The whole pull of a helicopter's rotor blade, about 3.5 kN, ends at an M6 cap screw in the end of a 10 mm spindle, and this part passes it from the last ball bearing to the screw's head, which is 10 mm across. The bearing's inner ring has a 10 mm bore and a 12.8 mm shoulder, and stands 0.1 mm proud of the spindle's end; its outer ring belongs to the blade's grip, which rocks about the spindle inside a 13.5 mm bore. Forty are needed a year.

The screw's head is exactly as wide as the bearing's bore, so alone it would pull through. The washer bridges from one to the other and is loaded in shear round a 10 mm circle: 3,500 N / (π × 10 × 2 mm) = 56 MPa at 2 mm of thickness. 42CrMo4 bar at about 30 HRC takes that and the pressure under the head without dishing.

The outside is 12.8 mm, the full shoulder of the inner ring and no more. It therefore never touches the outer ring, and keeps 0.35 mm from the grip's bore as this rocks. The 6.2 mm hole centres it on the screw. The fillet under an M6 cap screw's head may spread to 6.8 mm, so on a sharp-edged hole the head would sit on its fillet, where the screw is most easily cracked, and not on its flat face. The hole therefore has a chamfer of 0.4 mm × 45° at both ends, which opens its mouths to 7 mm and lets the washer go on either way round.

Because the ring stands proud of the spindle, a flat washer clamps the bearings and needs no step. It is turned and parted from bar, and the hole is then countersunk on the parted side.

CAD program (build123d, mm):

```python
"""Spindle washer."""

from build123d import *

LEAD = 0.4
RACE_D = 12.8
SPINDLE_WASHER = 2


def outline(corners, radius=0):
    """A face through corners (x, y) or (x, y, radius)."""
    with BuildSketch() as sketch:
        turn = sum(a[0] * b[1] - a[1] * b[0] for a, b in zip(corners, corners[1:] + corners[:1]))
        Polygon(*[c[:2] for c in (corners if turn > 0 else corners[::-1])], align=None)
        for c in corners:
            if r := c[2] if len(c) > 2 else radius:
                fillet(sketch.vertices().sort_by_distance((c[0], c[1], 0))[0], r)
    return sketch.sketch


def turned(corners):
    """The half section (r, z) of a round piece."""
    return Plane.XZ * outline(corners)


def ring(bore, d, z0, z1, edge=LEAD):
    """The half section of a ring, with its edges broken unless edge is 0."""
    a, b = bore / 2, d / 2
    return turned([(a + edge, z0), (b - edge, z0), (b, z0 + edge), (b, z1 - edge), (b - edge, z1), (a + edge, z1), (a, z1 - edge), (a, z0 + edge)] if edge else [(a, z0), (b, z0), (b, z1), (a, z1)])


bore = 6.2
d = RACE_D
thickness = SPINDLE_WASHER
edge = 0

with BuildPart() as part:
    revolve(ring(bore, d, 0, thickness, edge), Axis.Z)
    chamfer(part.edges().filter_by(GeomType.CIRCLE).sort_by(SortBy.RADIUS)[:2], LEAD)  # the hole's mouths clear the fillet under the screw's head

result = part.part
```
